- Joins the two long beams of a magazine stand from below, so that the drawer slides on them stay parallel.
- Datum: the outer edge of the first beam. The beams cover 0 to 70 mm and 1,040 to 1,110 mm; their undersides are level.
- One of the two pieces also holds an upright M12 sensor at 835 mm, which looks up at the stack. It stands 25 mm above its seat, is 20 mm across its hexagon, and must not rise above the beams' undersides, where hands and cardboard could catch it.
- Load: 200 N along the piece when someone pulls at the magazine.
- Needed: 80 a year, all alike.

Square hollow section, 40 x 40 x 2 mm in S235, gives a flat top to weld under both beams and resists twist, which is what would put the slides out of line. It is sawn square to 1,110 mm, flush with the beams' outer edges. The 200 N pull is negligible on about 300 mm² of steel.

The section also houses the sensor. A 12.5 mm hole in the lower wall takes its thread, and a 25 mm hole above lets its hexagon pass in and the beam out. Its face is 2 + 25 = 27 mm above the tube's underside, so it sits 13 mm below the top and is protected.

Both pieces get the holes, so there is one part to stock. They are drilled in a jig, and the coat follows the welding.

The part in build123d (millimetres):

```python
"""Stand tie, along Y, its top toward +Z. The origin lies on the tube's centre line, 635 mm from the outer edge of the first beam, which is at Y = -635."""

from build123d import *

THIN = 2
SENSOR_HOLE = 12.5
STAND_W = 70
STAND_H = 40
STAND_TIES = (-330, 330)
RUNNER = 40
RUNNER_Y = 520
SLIDE_T = 25
STAND_YS = [s * RUNNER_Y - RUNNER / 2 - SLIDE_T - STAND_W / 2 for s in (-1, 1)]
PHOTOCELL = (STAND_TIES[1], 200)
SENSOR_ROOM = 25


def at_y(y):
    return Plane.XZ.offset(-y)


def at_z(z):
    return Plane.XY.offset(z)


def pierce(plane, d, points, reach, slot=0, turn=0):
    """Holes, or slots of that length between centres, that reach so far to both sides of the plane."""
    with BuildSketch(plane) as cut:
        with Locations(*points):
            SlotCenterToCenter(slot, d, rotation=turn) if slot else Circle(d / 2)
    extrude(cut.sketch, reach, both=True, mode=Mode.SUBTRACT)


def hollow(width, height, wall):
    """A hollow section to EN 10219."""
    with BuildSketch() as section:
        RectangleRounded(width, height, 2 * wall)
        RectangleRounded(width - 2 * wall, height - 2 * wall, wall, mode=Mode.SUBTRACT)
    return section.sketch


STAND_TIE = (STAND_YS[0] - STAND_W / 2, STAND_YS[1] + STAND_W / 2)

with BuildPart() as tie:
    extrude(at_y(STAND_TIE[1]) * hollow(STAND_H, STAND_H, THIN), STAND_TIE[1] - STAND_TIE[0])
    pierce(at_z(-STAND_H / 2), SENSOR_HOLE, [(0, PHOTOCELL[1])], THIN)
    pierce(at_z(STAND_H / 2), SENSOR_ROOM, [(0, PHOTOCELL[1])], THIN)

result = tie.part
```
